The left wing of our drone is a foam core with open flutes underneath, up to 29.5 mm wide between 2.5 mm webs. Design the cover that closes them. It should stiffen the wing against twist and add no more than 25 g.

Distances are square to the leading edge, which is swept 32°. From 29 to 125 mm the underside is flat. Behind that it rises on a 400 mm radius through 6° and runs on straight to the foam's rear edge at 231.6 mm. Ahead of 29 mm it curves up on a 45 mm radius to a leading-edge strip, which ends 6 mm behind the nose.

The body's side and the tip fin bound it, parallel to each other and 486.5 mm apart. Air pressure reaches 383 Pa. It is bonded to the webs for good and slides over grass on landing. Plan for 150 a year.

Weight leaves room for a film and little more. PET at 0.1 mm over about 0.13 m² weighs 0.13 x 0.1 x 1,380 = 18 g. It is stiff in its own plane, and that is what resists twist once it is bonded to every web. Air pressure is no problem: a web between two flutes carries about 0.012 N per mm of length.

The film is laser-cut flat and laid over a warm form, so it takes the front curve and doesn't pull on the glue there.

It is one sheet without joints. It stops 0.3 mm short of the leading-edge strip and 1 mm short of the foam's rear edge. At body and fin I leave 0.5 mm, measured along the leading edge, so a slightly long film can't hold the wing off its seat.

The model, in OpenSCAD:

```openscad
// Left underskin.

$fn = 96;

FIN_T = 1;
SPAN = 1219;
BODY_W = 244;
SWEEP = 32;
ROOT_X = BODY_W / 2;
TIP_X = SPAN / 2 - FIN_T;
WING_Z = 25;  // the flat of the underside
LIP_R = 45;  // under the nose
LIP_TURN = 35;
NOSE_R = 6;
LINK = 1;  // straight between two arcs of a section
FLAT_END = 125;  // the underside rises to the trailing edge
HEEL_R = 400;
HEEL_TURN = 6;
HINGE_U = 232;
HINGE_GAP = 0.8;
FILM_T = 0.1;  // laminating film, round the leading edge and under the flutes
STRIP_UNDER = 6;
SPAR_D = 10;

LIP_U = NOSE_R + (LIP_R - NOSE_R) * sin(LIP_TURN) + LINK * cos(LIP_TURN);
WING_END = HINGE_U - HINGE_GAP / 2;
STRIP_GAP = 0.3;  // along the skin, between the underskin and the leading edge strip
WRAP_GAP = 0.5;  // what is laid on the wing stops so far short of the body and the fin

// the underskin's front edge, in degrees round the lip, and its straight run behind the heel
front_turn = asin((LIP_U - STRIP_UNDER) / LIP_R) - STRIP_GAP / LIP_R * 180 / PI;
back_run = (WING_END - 1 - FLAT_END - HEEL_R * sin(HEEL_TURN)) / cos(HEEL_TURN);

// (s, u) where the line at u crosses the plane at x
function station(x, u) = [(x - ROOT_X) / cos(SWEEP) + u * tan(SWEEP), u];

// angles are measured from straight down, positive towards the trailing edge
function arc(centre, r, first, last, steps = $fn / 2) =
    [for (i = [0:steps])
        let (a = first + (last - first) * i / steps)
        centre + r * [sin(a), -cos(a)]];

// the underside from front to back; "off" is outward
function underside(off) =
    let (heel = arc([FLAT_END, WING_Z + HEEL_R], HEEL_R + off, 0, HEEL_TURN))
    concat(
        arc([LIP_U, WING_Z + LIP_R], LIP_R + off, -front_turn, 0),
        heel,
        [heel[len(heel) - 1] + back_run * [cos(HEEL_TURN), sin(HEEL_TURN)]]
    );

function reversed(points) = [for (i = [len(points) - 1:-1:0]) points[i]];

module section() {
    polygon(concat(underside(FILM_T), reversed(underside(0))));
}

module wing_plan(front, back, gap) {
    polygon([
        station(ROOT_X, front) + [gap, 0],
        station(TIP_X, front) - [gap, 0],
        station(TIP_X, back) - [gap, 0],
        station(ROOT_X, back) + [gap, 0]
    ]);
}

intersection() {
    translate([-SPAR_D, 0, 0])
        rotate([90, 0, 90])
            linear_extrude(SPAN)
                section();
    linear_extrude(100)
        wing_plan(-SPAR_D, HINGE_U, WRAP_GAP);
}
```
